This is the fixed core of a small outrunner motor. It carries the windings outside and the shaft's bearings inside. 8,000 a year.

Datum: arm surface on the motor axis; mm.
- Four M2 screws come up from below on a 9 circle, at 45° to the arm, and enter by 2.5.
- Stator: bore 5.24, from 3.9 to 6.9 high. Its coils hang down to 3.3, from 3.7 outward of the axis.
- Two ball bearings, 1.5 x 4 x 2, flush with the bottom and with the stator's top. Thrust pulls the lower one up with 2.7 N.
- The turning bell's lower edge is at 3.4, from 8 to 8.9 from the axis.
- Three leads leave along the arm, toward the aircraft's centre.
- Torque reaction up to 19 mN m. Weight counts.

Everything here is round except the feet, so the base is turned from 7075-T6 bar and the feet are then milled. That aluminium is light and holds a short M2 thread well.

The tube is 5.2 mm across, 0.04 mm under the stator's bore, which leaves room for glue. A 6 mm shoulder sets the stator's height at 3.9 mm. Bearing seats are 3.99 mm, a light press, with a 0.3 mm lead-in at each end. Between them the bore narrows to 3.2 mm, and the lower bearing pushes against that step when the propeller pulls. The wall is 0.6 mm round the upper bearing and 1 mm round the lower one.

Four feet, 3.6 mm wide, reach out to the screws. They are 2.8 mm thick, enough for the 2.5 mm of thread, and stay 0.5 mm below the coils. The leads leave between two of them.

CAD program (FreeCAD, mm):

```python
"""Motor base."""

import math
import FreeCAD as App
import Part
from FreeCAD import Vector

M2 = 2
MOTOR_PCD = 9
FEET = [(MOTOR_PCD / 2 * math.cos(math.radians(a)), MOTOR_PCD / 2 * math.sin(math.radians(a))) for a in (45, -45, 135, -135)]
FOOT_D, FOOT_H, TUBE_D, TUBE_BORE, TUBE_SHOULDER_D = 3.6, 2.8, 5.2, 3.2, 6
STATOR_Z = 3.9
STATOR_H = 3
TUBE_TOP = STATOR_Z + STATOR_H
BEARING_D = 4
BEARING_W = 2
BEARINGS_Z, BEARING_SEAT = (0, TUBE_TOP - BEARING_W), BEARING_D - 0.01  # N7
LEAD_IN = 0.3

# One foot along +x, with its fillets into the shoulder circle and the arc to the next foot
r, w, fillet = TUBE_SHOULDER_D / 2, FOOT_D / 2, 0.8
x, y = math.sqrt((r + fillet) ** 2 - (w + fillet) ** 2), w + fillet
tx, ty = x * r / (r + fillet), y * r / (r + fillet)
mid = Vector(x, y, 0) - Vector(x / (r + fillet), y / (r + fillet) + 1, 0).normalize() * fillet
end = MOTOR_PCD / 2
foot = [
    Part.Arc(Vector(tx, -ty, 0), Vector(mid.x, -mid.y, 0), Vector(x, -w, 0)).toShape(),
    Part.LineSegment(Vector(x, -w, 0), Vector(end, -w, 0)).toShape(),
    Part.Arc(Vector(end, -w, 0), Vector(end + w, 0, 0), Vector(end, w, 0)).toShape(),
    Part.LineSegment(Vector(end, w, 0), Vector(x, w, 0)).toShape(),
    Part.Arc(Vector(x, w, 0), mid, Vector(tx, ty, 0)).toShape(),
    Part.Arc(Vector(tx, ty, 0), Vector(r * math.sqrt(0.5), r * math.sqrt(0.5), 0), Vector(ty, tx, 0)).toShape(),
]
cross = Part.Wire([e.rotated(Vector(0, 0, 0), Vector(0, 0, 1), angle) for angle in (45, 135, 225, 315) for e in foot])

base = Part.Face(cross).extrude(Vector(0, 0, FOOT_H))
base = base.fuse(Part.makeCylinder(TUBE_SHOULDER_D / 2, STATOR_Z - FOOT_H, Vector(0, 0, FOOT_H)))
base = base.fuse(Part.makeCylinder(TUBE_D / 2, STATOR_H, Vector(0, 0, STATOR_Z)))
base = base.makeChamfer(0.15, [e for e in base.Edges if abs(e.CenterOfMass.z - TUBE_TOP) < 1e-4])

base = base.cut(Part.makeCylinder(TUBE_BORE / 2, TUBE_TOP))
for z in BEARINGS_Z:
    base = base.cut(Part.makeCylinder(BEARING_SEAT / 2, BEARING_W, Vector(0, 0, z)))
seats = [
    e for e in base.Edges
    if isinstance(e.Curve, Part.Circle)
    and abs(2 * e.Curve.Radius - BEARING_SEAT) < 0.01
    and min(abs(e.CenterOfMass.z), abs(e.CenterOfMass.z - TUBE_TOP)) < 1e-4
]
base = base.makeChamfer(LEAD_IN, seats)

for px, py in FEET:
    base = base.cut(Part.makeCylinder(M2 / 2, FOOT_H, Vector(px, py, 0)))

result = base
Part.show(result)
```
